Base of a 16 g indoor toy that somersaults; 300,000 a year. Datum: floor z 0, x rearward, y right.

- Shell: inner outline 44.5 × 39.7 at z 3; bosses end at z 7.9, at (14.3, −11.9) and (−13.3, 10.3), for 1.7 × 6 screws, heads 3.2. Ribs hang down to z 11.2 over the flip lever's hub, 11.6 over the return spring's post, 20.8 over the link and 20.9 on the motor's top, and keep all four in place.
- Motor: 12.2 wide, x −16.9 to 12, underside z 4.1, rising 24° behind x 1.5.
- Wheels: 15 × 4, at x 0.7, y ±12.9, z 7.5.
- Flip lever: trunnions 2.0 at x 17.1, z 9.5; hub 8.4 wide, arm 4.4; swings down 85°, pulled with 1.1 N.
- Link: y 6.3 to 7.8, underside z 17.1, slides lengthwise past x −3.
- Return spring: flat-lying eye of 0.18 wire at (18.6, 9.2), z 10.
- Spin lever: y −6.3 to −8.3, pivot x 4.5, z 12.2; its leg reaches down through the base, and the tip swings from x −5 to −2.5.
- Antennae: strap 1.4 × 1.3 across x −18.2, key 2.0 wide behind.

So many seats in one piece call for an ABS moulding, drawn vertically. A 1.1 mm plate with a raised lip fits 0.15 inside the shell.

The lever's forks are open at the top, so it drops in: 2.2 wide round the trunnions, wider above. A ramp under the motor's tail gives the arm room. The wheel openings are 17.6 × 6.0, which leaves 0.9 mm or more beside each wheel.

Screw wells 3.8 deep put the heads' seat at z 6.8, so 4.9 mm of each screw enters its boss. A post beside the motor carries the link on a step at z 17.1, with a lip outside it. The spring's post is a plain pin on a shoulder, so it draws from the mould. Two ribs 1.3 apart pinch the antennae's 1.4 strap, and the rear one is parted for its key.

The part in FreeCAD (millimetres):

```python
"""Chassis."""

import math

import FreeCAD as App
import Part
from FreeCAD import Vector

PLAY = 0.15  # seats of motor and chassis
RUN = 0.1  # room for the key of the antennae's strap
GAP = 0.2  # between pieces that slide past each other
LEAD_IN = 0.25
DRAFT = 0.6  # degrees, on ribs, bosses and bores
RIM_Z, DOME_X = 3.0, 1.9  # the shell's mould parts at the waist, where its dome is widest
NOSE, TAIL, HALF_WIDTH = 24.0, 23.6, 21.2  # from the middle of the waist
FULL_SIDE = 2.1  # 2 would be an ellipse
WALL = 1.4
VALLEY_DEPTH, VALLEY_HALF = 0.7, 1.8  # between the wing cases and round the face
FLARE_HALF = 5.0  # the wing cases part toward the tail
FACE_HALF, FACE_HEIGHT = 11.2, 18.4
CHIN_X = -21.7
CHIN_HALF = 6.9
NOTCH_WIDTH = 4.6
RIB, RIB_CORNER = 1.1, 0.3
PLATE, LIP_TOP = 1.1, 5.0
DECK_Z = RIM_Z + PLATE
WHEEL_SLOT, WHEEL_SLOT_Y = (17.6, 6.0), 13.0
RECESS_FRONT, RAMP_END, RECESS_REAR, RECESS_HALF, RECESS_WALL = 0.2, 11.8, 20.8, 4.4, 1.2
TIP_SLOT, TIP_SLOT_X = (7.6, 2.7), -2.6
SKID_AT, SKID_D, SKID_HEIGHT = (18.2, -6.9), 2.4, 1.1
SCREWS = [(14.3, -11.9), (-13.3, 10.3)]
SCREW_D = 1.7
WELL_D, WELL_DEPTH = 3.7, 3.8
WELL_TOP = RIM_Z + WELL_DEPTH + PLATE
CRADLE_TOP, CRADLE_X, CRADLE_WIDTH = 6.6, -16.45, 8.0
FORK_WALL, FORK_TOP, LIP = 1.3, 11.3, 1.0
CHEEKS = [(-7.8, 2.0, LIP_TOP), (5.5, 3.0, 8.0)]  # x, length and top
KEEPER_WIDTH = 3.0
REST_X, REST_THICK, REST_LIP = -3.1, 1.2, 2.4  # the post on which the link's nose slides
PANELS, PANEL_DEPTH = [(-16.2, 0, 4.4, 12.0), (11.6, 7.1, 16.0, 4.2)], 0.1  # sunk fields of the underside: x, y, length and width
STRAP_X = -18.2
STRAP_WIDTH = 1.4
STRAP_HEIGHT = 1.3
STRAP_PINCH, STRAP_KEY, GRIP_WIDTH = 0.1, 2.0, 5.0  # the strap is wedged between two ribs, and keyed in the rear one
WHEEL_D = 15.0
WINDER = Vector(-8.9, 0, 12.2)
AXLE = Vector(0.7, 0, WHEEL_D / 2)
CASE_HALF = 6.1
CASE_FRONT_CORNER = -15.8
CASE_REAR = 12.0
CASE_RAMP_X = 1.5
CASE_RAMP_ANGLE = 24
OUTSIDE = CASE_HALF + GAP  # where cams, link and spin lever begin
PIVOT = Vector(17.1, 0, 9.5)
ARM_WIDTH = 4.4
TRUNNION_D = 2.0
LINK_THICK = 1.5
TOOTH_R = 4.5
POST_D = 1.2
COIL_Y = 9.2
ANCHOR, ANCHOR_ROOM, ANCHOR_TOP = Vector(18.6, 0, 10.0), 0.9, 11.5  # the rear eye is drawn down its post, toward a shoulder
SPIN_PIVOT = Vector(4.5, 0, 12.2)
SPIN_PIN_D = 2.0
SPIN_THICK = 2.0


def polar(r, degrees):
    return Vector(r * math.cos(math.radians(degrees)), 0, r * math.sin(math.radians(degrees)))


def bearing(way):
    return math.degrees(math.atan2(way.z, way.x))


LINK_OUTER = OUTSIDE + LINK_THICK
LINK_UNDER = WINDER.z + TOOTH_R + 2 * GAP


def narrowing(height):
    """How far a drafted wall leans in over that height."""
    return height * math.tan(math.radians(DRAFT))


def rectangle(length, width, corner, z):
    """A rectangle round the z axis, with rounded corners if corner is not 0."""
    a, b, c = length / 2, width / 2, corner
    if not c:
        return Part.makePolygon([Vector(-a, -b, z), Vector(a, -b, z), Vector(a, b, z), Vector(-a, b, z), Vector(-a, -b, z)])
    k = c * (1 - math.sqrt(0.5))
    curves = [
        Part.LineSegment(Vector(c - a, -b, z), Vector(a - c, -b, z)),
        Part.Arc(Vector(a - c, -b, z), Vector(a - k, k - b, z), Vector(a, c - b, z)),
        Part.LineSegment(Vector(a, c - b, z), Vector(a, b - c, z)),
        Part.Arc(Vector(a, b - c, z), Vector(a - k, b - k, z), Vector(a - c, b, z)),
        Part.LineSegment(Vector(a - c, b, z), Vector(c - a, b, z)),
        Part.Arc(Vector(c - a, b, z), Vector(k - a, b - k, z), Vector(-a, b - c, z)),
        Part.LineSegment(Vector(-a, b - c, z), Vector(-a, c - b, z)),
        Part.Arc(Vector(-a, c - b, z), Vector(k - a, k - b, z), Vector(c - a, -b, z)),
    ]
    return Part.Wire([curve.toShape() for curve in curves])


def block(x, y, z, length, width, height, corner=0, inset=0):
    """A block on the middle of its base; its top is that much smaller on every side."""
    base = rectangle(length, width, corner, 0)
    if inset:
        top = rectangle(length - 2 * inset, width - 2 * inset, corner - inset if corner else 0, height)
        solid = Part.makeLoft([base, top], True, True)
    else:
        solid = Part.Face(base).extrude(Vector(0, 0, height))
    return solid.translated(Vector(x, y, z))


def side_prism(points, half):
    """A profile of x and z, extruded that far to both sides."""
    corners = [Vector(x, -half, z) for x, z in points]
    return Part.Face(Part.makePolygon(corners + corners[:1])).extrude(Vector(0, 2 * half, 0))


def web(a, a_d, b, b_d):
    """Two discs and the web between their tangents."""
    way = bearing(b - a)
    lean = math.degrees(math.acos((a_d - b_d) / 2 / (b - a).Length))
    a_left, a_right = a + polar(a_d / 2, way + lean), a + polar(a_d / 2, way - lean)
    b_left, b_right = b + polar(b_d / 2, way + lean), b + polar(b_d / 2, way - lean)
    curves = [
        Part.LineSegment(a_right, b_right),
        Part.Arc(b_right, b + polar(b_d / 2, way), b_left),
        Part.LineSegment(b_left, a_left),
        Part.Arc(a_left, a + polar(a_d / 2, way + 180), a_right),
    ]
    return Part.Face(Part.Wire([curve.toShape() for curve in curves]))


def dome_point(around, inward):
    """The face inside the skin, drawn in, in a direction from the middle of the waist; around is 0 at the nose."""
    u, v = -math.cos(around), math.sin(around)
    length = NOSE if u < 0 else TAIL
    r = ((abs(u) / (length - WALL)) ** FULL_SIDE + (abs(v) / (HALF_WIDTH - WALL)) ** FULL_SIDE) ** (-1 / FULL_SIDE)
    y = abs(r * v)
    if u < 0:
        past_face = (y / FACE_HALF - 1) * FACE_HEIGHT
        past_spine = math.hypot(y, min(past_face, 0))
    else:
        past_face, past_spine = TAIL, max(y - FLARE_HALF, 0)

    def bank(distance):
        return 1 - math.exp(-((abs(distance) / (VALLEY_HALF * 2)) ** 3))

    r -= VALLEY_DEPTH * (1 - bank(past_face) * bank(past_spine)) / 2 + inward
    return Vector(DOME_X + r * u, r * v, 0)


def deck(inward, count=80):
    """The chassis's outline, that far inside the shell's rim."""
    # closer together at nose and tail, beginning on the right side
    turns = [2 * math.pi * (i / count + 0.3) for i in range(count)]
    points = [dome_point(t - 0.22 * math.sin(2 * t) - 0.1 * math.sin(t), inward) for t in turns]
    curve = Part.BSplineCurve()
    curve.interpolate(Points=points, PeriodicFlag=True, Parameters=[float(i) for i in range(count + 1)])
    return Part.Face(Part.Wire([curve.toShape()]))


def ramp_z(x):
    return DECK_Z + (x - CASE_RAMP_X) * math.tan(math.radians(CASE_RAMP_ANGLE))


def fork_walls():
    """The walls of the lever's recess: a ramp and a stop for the motor's tail, and a fork for each trunnion."""
    top, length, fork = FORK_TOP, RECESS_REAR - RECESS_FRONT, TRUNNION_D / 2 + FORK_WALL
    length += RECESS_WALL
    height, half = top - DECK_Z, 2 * RECESS_HALF
    walls = block(RECESS_FRONT + length / 2, 0, DECK_Z, length, 2 * (RECESS_HALF + RECESS_WALL), height, inset=narrowing(height))
    front, rear = CASE_REAR + PLAY, RECESS_REAR + 2 * RECESS_WALL
    walls = walls.cut(side_prism([(0, DECK_Z), (CASE_RAMP_X, DECK_Z), (front, ramp_z(front)), (front + GAP / 2, top), (0, top)], half))
    slot = web(PIVOT, TRUNNION_D + GAP, PIVOT + Vector(0, 0, 2 * TRUNNION_D), TRUNNION_D + 3 * GAP)
    walls = walls.cut(slot.translated(Vector(0, -half, 0)).extrude(Vector(0, 2 * half, 0)))
    return walls.cut(side_prism([(PIVOT.x + fork, top), (rear, LIP_TOP + PLATE), (rear, top)], half))


def under_ramp(below, half):
    """The room under the ramp, up to that far below its top; it deepens toward the tail."""
    front, rear = RECESS_FRONT - PLATE, RAMP_END + GAP
    room = side_prism(
        [(front, 0), (front, DECK_Z - below), (CASE_RAMP_X, DECK_Z - below), (rear, ramp_z(rear) - below), (rear + 0.6, 0)],
        2 * half,
    )
    low, high = half + narrowing(RIM_Z), half - narrowing(FORK_TOP - RIM_Z)
    x = front - 1
    sides = Part.makePolygon([Vector(x, -low, 0), Vector(x, low, 0), Vector(x, high, FORK_TOP), Vector(x, -high, FORK_TOP), Vector(x, -low, 0)])
    return room.common(Part.Face(sides).extrude(Vector(rear - front + 3, 0, 0)))


def link_rest():
    """A post beside the motor: the link's nose slides on its step, between the motor and its lip."""
    inner, outer, top = CASE_HALF + PLAY + GAP, LINK_OUTER + GAP, LINK_UNDER + REST_LIP
    width, height = outer + LIP - inner, top - DECK_Z
    grow = narrowing(height)
    rest = block(REST_X, inner + width / 2, DECK_Z, REST_THICK + 2 * grow, width + 2 * grow, height, RIB_CORNER + grow, grow)
    step = [(0, LINK_UNDER), (outer, LINK_UNDER), (outer, top - 2 * LEAD_IN), (outer + 2 * LEAD_IN, top), (0, top)]
    corners = [Vector(REST_X - REST_THICK, y, z) for y, z in step]
    return rest.cut(Part.Face(Part.makePolygon(corners + corners[:1])).extrude(Vector(2 * REST_THICK, 0, 0)))


def spring_post():
    """A plain pin on a shoulder. The return spring's eye drops over it, and the shell's rib leaves less room above it than the wire needs."""
    r, seat, top = POST_D / 2, ANCHOR.z - ANCHOR_ROOM - DECK_Z, ANCHOR_TOP - DECK_Z
    profile = [(0, 0), (POST_D, 0), (POST_D - GAP, seat), (r, seat), (r, top - LEAD_IN), (r - LEAD_IN, top), (0, top), (0, 0)]
    face = Part.Face(Part.makePolygon([Vector(x, 0, z) for x, z in profile]))
    return face.revolve(Vector(0, 0, 0), Vector(0, 0, 1), 360)


chassis = deck(PLAY).extrude(Vector(0, 0, LIP_TOP - RIM_Z)).translated(Vector(0, 0, RIM_Z))
# leaves a lip, which is open where the antennae pass
chassis = chassis.cut(deck(PLAY + LIP).extrude(Vector(0, 0, LIP_TOP)).translated(Vector(0, 0, DECK_Z)))
chassis = chassis.cut(block(CHIN_X, 0, DECK_Z, 2 * (CASE_FRONT_CORNER - CHIN_X), 2 * (CHIN_HALF + NOTCH_WIDTH), LIP_TOP))

pieces = [fork_walls()]

# stop for the motor's nose, parted for the key of the antennae's strap
behind, half = STRAP_X + (STRAP_WIDTH - STRAP_PINCH) / 2, (CRADLE_WIDTH - STRAP_KEY - RUN) / 2
for way in (1, -1):
    pieces.append(block((behind + CRADLE_X) / 2, way * (CRADLE_WIDTH - half) / 2, DECK_Z, CRADLE_X - behind, half, CRADLE_TOP - DECK_Z, RIB_CORNER))

# rib in front of the strap
height = STRAP_HEIGHT + 2 * LEAD_IN
rib = block(STRAP_X - (STRAP_WIDTH - STRAP_PINCH) / 2 - LIP / 2, 0, DECK_Z, LIP, GRIP_WIDTH, height, RIB_CORNER)
pieces.append(rib.makeChamfer(LEAD_IN, [e for e in rib.Edges if e.CenterOfMass.z > DECK_Z + height - 0.01]))

pieces.append(link_rest())

for x, length, top in CHEEKS:  # on both sides of the motor
    for way in (1, -1):
        pieces.append(block(x, way * (CASE_HALF + PLAY + RIB / 2), DECK_Z, length, RIB, top - DECK_Z, RIB_CORNER, narrowing(top - DECK_Z)))

# keeps the spin lever on its pin
height = SPIN_PIVOT.z + SPIN_PIN_D / 2 - DECK_Z
pieces.append(block(SPIN_PIVOT.x, -(OUTSIDE + SPIN_THICK + GAP) - RECESS_WALL / 2, DECK_Z, KEEPER_WIDTH, RECESS_WALL, height, RIB_CORNER, narrowing(height)))

# post of the return spring
pieces.append(spring_post().translated(Vector(ANCHOR.x, COIL_Y, DECK_Z)))

# towers over the screws' wells
for x, y in SCREWS:
    r, height = WELL_D / 2 + LIP, WELL_TOP - DECK_Z
    pieces.append(Part.makeCone(r, r - narrowing(height), height, Vector(x, y, DECK_Z)))

skid = Part.makeCylinder(SKID_D / 2, SKID_HEIGHT, Vector(SKID_AT[0], SKID_AT[1], RIM_Z - SKID_HEIGHT))
foot = [e for e in skid.Edges if e.BoundBox.ZMax < RIM_Z - SKID_HEIGHT + 0.01]
pieces.append(skid.makeFillet(SKID_HEIGHT - 0.1, foot))

for piece in pieces:
    chassis = chassis.fuse(piece)
chassis = chassis.removeSplitter()

# openings for wheels, spin lever and flip lever
openings = [
    (AXLE.x, WHEEL_SLOT_Y, *WHEEL_SLOT),
    (AXLE.x, -WHEEL_SLOT_Y, *WHEEL_SLOT),
    (TIP_SLOT_X, -OUTSIDE - SPIN_THICK / 2, *TIP_SLOT),
    ((RAMP_END + RECESS_REAR) / 2, 0, RECESS_REAR - RAMP_END, 2 * RECESS_HALF),
    ((RECESS_FRONT + RECESS_REAR) / 2, 0, RECESS_REAR - RECESS_FRONT, ARM_WIDTH + 2 * GAP),
]
for x, y, length, width in openings:
    chassis = chassis.cut(block(x, y, RIM_Z, length, width, PIVOT.z, inset=-narrowing(PIVOT.z)))

chassis = chassis.cut(under_ramp(PLATE + 0.1, RECESS_HALF))

for x, y, length, width in PANELS:
    chassis = chassis.cut(block(x, y, RIM_Z, length, width, PANEL_DEPTH, RIB_CORNER))

for x, y in SCREWS:
    chassis = chassis.cut(Part.makeCone(WELL_D / 2, WELL_D / 2 - narrowing(WELL_DEPTH), WELL_DEPTH, Vector(x, y, RIM_Z)))
    chassis = chassis.cut(Part.makeCylinder(SCREW_D / 2 + GAP, WELL_TOP, Vector(x, y, RIM_Z)))

result = chassis.removeSplitter()
Part.show(result)
```
